The rear axle of a 168 kg delivery cart needs a housing for its left half shaft. It joins the gearbox to the wheel end. All distances run outward from the gearbox's end face.

- Gearbox: a recess 53 mm across and 3 mm deep. A 6 mm steel flange with a 53.2 mm hole lies against the face and is welded to this part.
- Inner bearing, 47 × 14 mm: from −3 to 11 mm.
- Outer bearing, 47 × 14 mm: from 225 to 239 mm. A 47 × 7 mm seal follows, from 240 to 247 mm.
- Two 4 mm suspension plates are welded round it, centred at 171.5 and 192.5 mm.
- The wheel's centre is at 260 mm; its load reaches 1,000 N, and the plates carry it. The housing is also twisted, by up to 115 Nm.
- A 25 mm shaft turns inside.
- Road spray; 100 a year.

Two 47 mm bearings fix the inside, so the tube is sized round them rather than by strength. I use drawn S235 tube, 54 mm outside and 41 inside, a wall of 6.5 mm. It leaves 3.5 mm of wall round the outer bearing. It also welds readily to flange and plates.

The shoulders that stop the bearings set the bore between the seats. A 44 mm bore would leave them 1.5 mm high, of which a 6204's rounded corner takes 1 to 1.5, so the wheel's side thrust could push a bearing past its seat. Bearing tables ask for a bore of at most 41.4 mm here; 41 gives shoulders of 3 mm and leaves 8 mm all round the shaft.

The tube is 250 mm long. Its first 9 mm are turned to 52.96 mm, which enters the recess and the flange, and the step behind it stops the flange. That end is the weakest section, 52.96 over 46.98 mm. The wheel's 1,000 N acts 78 mm outside the plates' middle, and 78 Nm there gives about 14 MPa. The twist adds 10 of shear.

The outer seat is 22 mm deep and takes bearing and seal in one bore. Welding would pull finished seats out of round. Both ends are therefore only rough-bored first, and brought to size after flange and plates are on.

The part in build123d (millimetres):

```python
"""Left axle tube."""

import math
from functools import cache
from build123d import *

SIDES = (1, -1)  # left, right
CASE_X = -45
CASE_HALF = 48
FLANGE_T = 6
AXLE_TUBE = (54, 41)  # outside, bore; the bore's ends are the bearings' shoulders
TUBE_SPIGOT = 53
TUBE_PILOT = 3
TUBE_END = 250
AXLE_BEARING_X = TUBE_END - 22
TUBE_L = {s: TUBE_END - s * CASE_X - CASE_HALF + TUBE_PILOT for s in SIDES}
PRESS = 0.02


def outline(corners, inset=0):
    """A closed wire through corners (u, v) or (u, v, radius). Inset moves a convex outline inward."""
    points, ends, edges = [Vector(c[0], c[1]) for c in corners], [], []
    for k, corner in enumerate(corners):
        a, b = (points[k - 1] - points[k]).normalized(), (points[(k + 1) % len(points)] - points[k]).normalized()
        half, middle = math.radians(a.get_angle(b)) / 2, (a + b).normalized()
        p, r = points[k] + middle * (inset / math.sin(half)), corner[2] - inset if corner[2:] and corner[2] else 0
        ends.append((p + a * (r / math.tan(half)), p + middle * (r / math.sin(half) - r), p + b * (r / math.tan(half)), r))
    for (start, middle, end, r), following in zip(ends, ends[1:] + ends[:1]):
        if r:
            edges.append(Edge.make_three_point_arc(start, middle, end))
        if (following[0] - end).length > 1e-6:
            edges.append(Edge.make_line(end, following[0]))
    return Wire(edges)


def turn(*corners, mode=Mode.ADD):
    """Revolves an outline of (radius, z) about Z."""
    revolve(Plane.XZ * Face(outline(corners)), Axis.Z, mode=mode)


@cache
def axle_tube(side):
    """Z counts from the end in the gear case. A 6204 bearing sits in each end, and a 35 x 47 x 7 seal outside."""
    length, (r, bore), step = TUBE_L[side], (d / 2 for d in AXLE_TUBE), TUBE_PILOT + FLANGE_T
    seat, spigot, fit = length - TUBE_END + AXLE_BEARING_X, TUBE_SPIGOT / 2 - 0.02, (47 - PRESS) / 2
    with BuildPart() as axle:
        turn((24, 0), (spigot - 0.5, 0), (spigot, 0.5), (spigot, step), (r, step), (r, length - 0.5), (r - 0.5, length), (24, length), (fit, length - 0.5),
             (fit, seat), (bore, seat), (bore, 14), (fit, 14), (fit, 0.5))
    return axle.part


result = axle_tube(1)
```
